Four buffers reach one pump through four solenoid valves, only one open at a time. This part joins the valves and holds them upright. Datum: x from the valves' middle, y 0 at their flat mounting faces with y to the rear, z from the chassis.

- Valves on the face y 0, ports at z 20, 56, 92 and 128. Each has two M3 threads, at (-9, -9) and (9, 9) in x and z from its port, 7 mm deep, and is sealed by an O-ring of 7 x 1.5 mm.
- Outlet: a fitting M10 x 1, thread 8 mm long, pointing left.
- Foot: M4 screws from below at y -6 and -18, reaching 8 mm in.
- Flow 1.8 l/min. A rinse from the top valve must sweep the whole passage; hold-up at most 3 ml.
- Pushing or pulling a hose loads the top valve with 60 N along y.
- Room: x ±20, y to -28, z to 150.
- Salt buffer with detergent. 500 a year.

Separate tees would leave more pockets where old buffer stays, so all four ports enter one straight bore in a solid block. PVC suits the buffer and machines cleanly.

The block is 26 x 24 x 140.5 mm. The bore is 4 mm and gun-drilled from the top, since it is about 120 mm deep; a plug with an M10 x 1 thread closes it. The outlet leaves level with the lowest port, so the bore drains and a rinse from the top port passes every other one. Between top and bottom ports it holds 12.6 x 108 = 1.4 ml. The short stubs to the valves, about 0.13 ml each, and the pockets at the plug and outlet threads bring the hold-up to about 2.4 ml. The stubs and the plug's pocket are passed but not swept; I accept that.

Each port has a recess 10.2 mm wide and 1.2 mm deep, which squeezes the 1.5 mm ring by 20%. Valve screws pass right through from the far side.

A 60 N hose load at z 128 tips the block with 7.7 Nm. The more loaded foot screw sees about 380 N, or 8 MPa in the PVC thread.

The model, in build123d:

```python
"""Inlet manifold."""

from typing import NamedTuple
from build123d import *

UP = (0, 0, 1)
DOWN = (0, 0, -1)
RIGHT = (1, 0, 0)
FRONT = (0, -1, 0)
BACK = (0, 1, 0)
CUT, BOTH = Mode.SUBTRACT, (-1, 1)
COARSE = {2: 0.4, 2.5: 0.45, 3: 0.5, 4: 0.7, 5: 0.8}


class Holes(NamedTuple):
    """Like holes: their mouths, the way in, and whether they are drilled, flat-bottomed, reamed or tapped."""
    places: list
    way: tuple
    d: float
    depth: float
    kind: str = "drill"
    fine: float = 0
    sink: float = 0

    @property
    def pitch(self):
        return self.fine or COARSE[self.d]

    @property
    def pilot(self):
        """Diameter and depth of the drill that goes first."""
        if self.kind == "tap":
            return self.d - self.pitch, self.depth + 2 * self.pitch
        return (round(self.d - 0.2, 1), self.depth + 0.6) if self.kind == "ream" else (self.d, self.depth)


def level(places, z):
    return [(p[0], p[1], z) for p in places]


def upright(places, y):
    return [(p[0], y, p[-1]) for p in places]


DECK = 76
VALVE_Z = [100 + 36 * i for i in range(4)]
CHASSIS_T = 4
BED = DECK + CHASSIS_T
MANIFOLD_SIZE = (26, 24, 140.5)
MANIFOLD_SCREWS, VALVE_SCREWS = [(0, s * 6 - 12) for s in BOTH], [(s * 9, s * 9) for s in BOTH]


def seats(places, way, frame=Pos()):
    """Locations whose -z points the way that a drill or a screw goes in."""
    return [frame * Plane(p, x_dir=BACK if way[0] else RIGHT, z_dir=-Vector(way)).location for p in places]


def drill(*groups):
    for g in groups:
        with Locations(*seats(g.places, g.way)):
            for d, depth in {(g.d, g.depth), g.pilot}:
                Cylinder(d / 2, depth, align=(Align.CENTER, Align.CENTER, Align.MAX), mode=CUT)
            if g.sink:
                Cone(g.d / 2, g.sink / 2, (g.sink - g.d) / 2, align=(Align.CENTER, Align.CENTER, Align.MAX), mode=CUT)


def block(x, y, z, r=0, mode=Mode.ADD):
    """A box between two x, two y and two z, with its upright corners rounded to r."""
    with BuildSketch(Plane.XY.offset(z[0])) as plan, Locations((sum(x) / 2, sum(y) / 2)):
        RectangleRounded(x[1] - x[0], y[1] - y[0], r) if r else Rectangle(x[1] - x[0], y[1] - y[0])
    extrude(plan.sketch, z[1] - z[0], mode=mode)


def span(size, middle=0):
    return middle - size / 2, middle + size / 2


MANIFOLD_Y = -10
VALVE_PORTS = [(0, z - BED) for z in VALVE_Z]
VALVE_BOLTS = [(x, z + dz) for _, z in VALVE_PORTS for x, dz in VALVE_SCREWS]
MANIFOLD_TOP = (0, MANIFOLD_Y, MANIFOLD_SIZE[2])
OUTLET = (-MANIFOLD_SIZE[0] / 2, MANIFOLD_Y, VALVE_PORTS[0][1])  # at the bore's foot, so that it empties and the top inlet's rinse sweeps all of it
MANIFOLD_BORE = Holes([MANIFOLD_TOP], DOWN, 4, MANIFOLD_TOP[2] - OUTLET[2] + 1)
MANIFOLD_HOLES = [Holes([MANIFOLD_TOP], DOWN, 10, 9.5, "tap", 1), Holes(upright(VALVE_PORTS, 0), FRONT, 4.5, -MANIFOLD_Y),
                  Holes(upright(VALVE_PORTS, 0), FRONT, 10.2, 1.2, "flat"), Holes(upright(VALVE_BOLTS, 0), FRONT, 3.4, MANIFOLD_SIZE[1]),
                  Holes([OUTLET], RIGHT, 10, 10, "tap", 1), Holes(level(MANIFOLD_SCREWS, 0), UP, 4, 9.5, "tap")]

with BuildPart() as manifold:
    block(span(MANIFOLD_SIZE[0]), (-MANIFOLD_SIZE[1], 0), (0, MANIFOLD_TOP[2]))
    drill(*MANIFOLD_HOLES, MANIFOLD_BORE)

result = manifold.part
```
